Thin stainless tanks and trays in a cooling unit need strong G1/2 threads for hose tails, plugs, a filler cap and a level switch. One weld-in part should serve all of them.

- Sheet: 1.5 or 2 mm thick, with a 25 mm hole. The part is welded on from outside.
- In the 2 mm tray it forms the drain, so nothing may stand up inside to hold water back.
- Fittings have a 14 mm nipple and seal on a flat copper ring, 21 × 26 × 1.5 mm.
- The level switch's 18 mm float must pass through.
- Wetted by water and glycol; hardly any pressure.
- Five in each unit, 1,500 a year.

Sheet this thin can't hold a thread, so the boss brings its own length: 18 mm outside the sheet plus a 2 mm spigot in the hole. A 14 mm nipple on its ring reaches only 12.5 mm in, so it never bottoms.

The spigot is 24.8 mm across, which centres the boss in the 25 mm hole. At 2 mm long it ends flush in the tray, so the drain has no raised edge. In 1.5 mm sheet it stands out by half a millimetre.

The body is 32 mm in diameter. That leaves about 5.5 mm of wall round the thread and a face wide enough for the 26 mm sealing ring. The edge has a 0.5 mm chamfer. The thread runs right through, and the float passes its core of about 18.6 mm.

It is turned from 316 bar. Thread and sealing face are cut in one chucking, so that they are square to each other, and the part is passivated after welding.

CAD program (CadQuery, mm):

```python
"""Boss."""

import cadquery as cq

SHEET = 2
G_HALF = 20.955
BOSS_D, BOSS_H, BOSS_HOLE, BOSS_SPIGOT = 32, 18, 25, SHEET

result = (
    cq.Workplane("XY")
    .circle(BOSS_D / 2)
    .extrude(BOSS_H)
    .faces(">Z")
    .edges()
    .chamfer(0.5)
    .union(
        cq.Workplane("XY", origin=(0, 0, -BOSS_SPIGOT))
        .circle(BOSS_HOLE / 2 - 0.1)
        .extrude(BOSS_SPIGOT)
    )
    .cut(
        cq.Workplane("XY", origin=(0, 0, -BOSS_SPIGOT))
        .circle(G_HALF / 2)
        .extrude(BOSS_SPIGOT + BOSS_H)
    )
)
```
